A drone's satellite aerials stand on short masts that fold flat for transport. This part is the moving half of the hinge and the foot of the mast. Datum: the pivot axis, along y; z runs up the mast.
- Pivot: an M4 screw through a fork 13.65 mm wide inside, which also holds a rubber washer, 13 mm across and squeezed to 1.65 mm.
- The fork's back, 7 mm behind the pivot, stops the mast upright; its floor, 7 mm below, stops it folded at 90°. The fork reaches 9 mm above the pivot, and its cheeks 9 mm in front of it, with the corner between rounded about the pivot; the wider socket must clear both.
- Mast tube: 12 mm outside, 10 mm inside, glued in, its lower end at z 18.
- Two leads leave sideways, toward +y, below the tube; one has a plug that needs 4.5 mm.
- A compass board, 7 x 2.4 x 18 mm, sits inside the tube from z 48, its back at y −2.8.
- No magnetic material. Rain. 300 a year.

Hinge, tube socket, cable way and compass holder in one piece would need a mould with a long sliding core. At 300 a year it is printed in PA12 instead, which is also non-magnetic.

The hinge tongue is 12 mm thick, filling the fork beside the washer, and 14 mm wide. One flat side meets the fork's back when the mast is upright, and the other meets the fork's floor when it is folded. The lower end is round about the pivot, so it turns between the two. The screw hole is 4.4 mm.

Above, a 20 mm cylinder starts at z 10, 1 mm clear of the fork both upright and folded. It reaches to z 31 and takes 13 mm of the tube in a 12.4 mm bore. A 10 mm bore goes on below the tube, and a 5 mm side hole at z 14.5 lets the leads out, but a fitted plug can't reach it from above. Only 7.8 mm lies between the compass's tongue and the bore's wall, so a stiff plug 4 mm thick turns into the hole only if it is no longer than about 10 mm, and a straight MMCX plug with its crimp sleeve is longer. A slot 2.5 mm wide therefore runs from the hole up to the socket's rim. The plug is first passed down through the loose tube; as the tube is then pushed in, the 1.8 mm lead slides down the slot, and the plug stays outside. The glued tube closes the slot, so a lead that is changed later must be passed through bare, and its plug crimped on afterwards.

A tongue 2 mm thick stands up inside the tube to z 66, and the compass is glued to its flat face. It is round at the back and stays 0.2 mm clear of the tube's wall.

CAD program (OpenSCAD, mm):

```openscad
// Mast knuckle.

$fn = 96;
eps = 0.01;

// the leads' side hole, before 0.5 of play, and its height; the tube's lower end
MAST_LEAD_D = 4.5;
MAST_LEAD_H = 14.5;
MAST_TUBE_Z = 18;
// on a tongue inside each mast, far from the battery leads
COMPASS = [7, 2.4, 18];
COMPASS_Z = 48;
COMPASS_Y = -2.8;
TONGUE = [14, 12];
MAST_EYE = 4.4;
MAST_D = 12;
MAST_WALL = 1;
MAST_SOCKET = [20, 10, 31];
LEAD_SLOT = 2.5; // for the aerial's lead, 1.8 thick

d = MAST_SOCKET[0];
start = MAST_SOCKET[1];
end = MAST_SOCKET[2];

module body() {
    rotate([90, 0, 0])
        linear_extrude(TONGUE[1], center = true) {
            circle(d = TONGUE[0]);
            translate([-TONGUE[0] / 2, 0])
                square([TONGUE[0], start + 1]);
        }
    translate([0, 0, start])
        cylinder(d = d, h = end - start);
}

module socket() {
    translate([0, 0, MAST_TUBE_Z])
        cylinder(r = MAST_D / 2 + 0.2, h = end - MAST_TUBE_Z + eps);
    translate([0, 0, start + 1.5])
        cylinder(r = MAST_D / 2 - MAST_WALL, h = end - start - 1.5 + eps);
}

module compass_tongue() {
    translate([0, 0, start + 1])
        linear_extrude(COMPASS_Z + COMPASS[2] - start - 1)
            difference() {
                circle(MAST_D / 2 - MAST_WALL - 0.2);
                translate([-MAST_D / 2, COMPASS_Y])
                    square(MAST_D);
            }
}

difference() {
    body();
    socket();
    rotate([90, 0, 0])
        cylinder(d = MAST_EYE, h = 2 * d, center = true);
    // the leads come out here
    translate([0, d / 2 + eps, MAST_LEAD_H])
        rotate([90, 0, 0])
            cylinder(d = MAST_LEAD_D + 0.5, h = d / 2 + eps);
    // the aerial's lead slides down this slot with the tube, its plug outside
    translate([-LEAD_SLOT / 2, 0, MAST_LEAD_H])
        cube([LEAD_SLOT, d, end - MAST_LEAD_H + eps]);
}
compass_tongue(); // the tongue for the compass
```
